A fibre pad that soaks up oil needs a front cover. The pad is 370 mm wide, 150 mm high and 24 mm thick, soft when wet, and stands upright in slowly moving sea water.

Datum is the pad's middle. Behind it is a metal panel with 58 mm square openings, at 33 and 99 mm either side and 33 mm above and below. Four M4 studs come through the pad at 150 mm either side and 50 mm above and below. Plastic wing nuts, 8 mm across at the foot, press the cover on by hand.

The cover must hold the pad flat over its whole face and still let oily water reach it. The pad is changed often, on a quay, with wet gloves. The whole filter slides between guides 379 mm apart. 20 a year.

Wing nuts press at four points only, so the cover has to carry their force to the pad's edges and middle. A 1.9 mm sheet of 5052 does that, is light in the hand and needs only the laser.

It has the pad's own outline, 370 x 150 mm, so it supports every edge and passes between the guides with 4.5 mm a side. The corners are rounded to 10 mm for gloves.

Eight openings of 58 mm square leave nearly half the face free. They lie exactly opposite those in the panel behind, so water can seep straight through the fibre. The bars between them are 8 mm wide and keep the pad from bulging.

At each end 57 mm of sheet stays closed round the studs, where the nuts press. The stud holes are 4.5 mm, loose enough to find all four M4 studs through a swollen pad.

CAD program (build123d, mm):

```python
"""Filter grid. The pad's middle is at x = 0, z = 344. The pad's front face is at y = 0, and the sheet lies before it, toward -Y."""

from build123d import *

SHEET = 1.9
M4_CLEAR = 4.5
PAD = (370, 150)
PAD_Z = 344
FILTER_SCREWS = (150, 50)
FILTER_PANE = 58
FILTER_PITCH = 66
CUT = Mode.SUBTRACT
SIDES = (1, -1)
FILTER_SPOTS = [(s * FILTER_SCREWS[0], PAD_Z + t * FILTER_SCREWS[1]) for s in SIDES for t in SIDES]


def filter_panes(plane, z, rows, hole):
    with BuildSketch(plane) as panes:
        with Locations((0, z)), GridLocations(FILTER_PITCH, FILTER_PITCH, 4, rows):
            RectangleRounded(FILTER_PANE, FILTER_PANE, 5)
        with Locations(*FILTER_SPOTS):
            Circle(hole / 2)
    return panes.sketch


with BuildPart() as grid:
    with BuildSketch(Plane.XZ):
        with Locations((0, PAD_Z)):
            RectangleRounded(*PAD, 10)
    extrude(amount=SHEET)
    extrude(filter_panes(Plane.XZ, PAD_Z, 2, M4_CLEAR), SHEET, mode=CUT)

result = grid.part
```
